Under each end of a TV stand, a rail joins a front leg to a rear leg, 377 mm apart, and fastens the pair to the case. A 200 N push on one foot, 157 mm below the case, must not loosen it. In each leg, four 8 mm dowels stand 15 mm proud, 16 mm to each side of the rail's centre line and 10 and 28 mm below the case; the case has M6 inserts, 15 mm long, at the corners of a rectangle 256 mm along the rail and 32 mm across, centred on it. The legs are 76 mm wide at the top, at least 100 mm of the 158 mm under the case must stay free, and 20,000 rails are needed a year.

The sideways push tries to roll the rail off the case, so width matters most. At 60 mm the far bolts are 46 mm from the edge that the rail rolls on. If only the nearest two bolts work, the far one takes 200 × 157 × 46 / (14² + 46²) = 625 N.

Beech suits the bolts and dowels: it resists crushing under the washers and holds the glued dowels in its ends. The rail is a sawn strip, 377 x 60 x 38 mm, bored in a jig. Its height takes both rows of dowels and leaves 120 mm above the floor, or 114 mm under the bolt heads.

Four 7 mm holes pass straight through, so an M6 x 55 bolt with a 2 mm washer fills the 15 mm insert and is driven from the open underside.

The part in CadQuery (millimetres):

```python
"""Cross rail."""

import cadquery as cq

BASE_D = 427
APRON_H = 38
RAIL_W = 60
LEG_T = 25
DOWEL_L = 30
HOLE_SPARE = 1  # depth under a dowel
SYSTEM_PITCH = 32
DOWEL_D, DOWEL_DROPS = 8, (10, 28)  # measured down from the top
BOLT_BORE = 7
BOLT_PITCH = 256
RAIL_L = BASE_D - 2 * LEG_T
BOTH = (-1, 1)


def end_dowels(length, across):
    depth = DOWEL_L / 2 + HOLE_SPARE
    points = [(y, -drop) for y in across for drop in DOWEL_DROPS]
    return [
        cq.Workplane("YZ", origin=(end * length / 2, 0, 0))
        .pushPoints(points)
        .circle(DOWEL_D / 2)
        .extrude(-end * depth)
        for end in BOTH
    ]


bar = (
    cq.Workplane("XY", origin=(0, 0, -APRON_H))
    .box(RAIL_L, RAIL_W, APRON_H, centered=(True, True, False))
    .faces(">Z")
    .workplane(origin=(0, 0, 0))
    .rarray(BOLT_PITCH, SYSTEM_PITCH, 2, 2)
    .hole(BOLT_BORE)
)

for dowels in end_dowels(RAIL_L, (-SYSTEM_PITCH / 2, SYSTEM_PITCH / 2)):
    bar = bar.cut(dowels)

result = bar
```
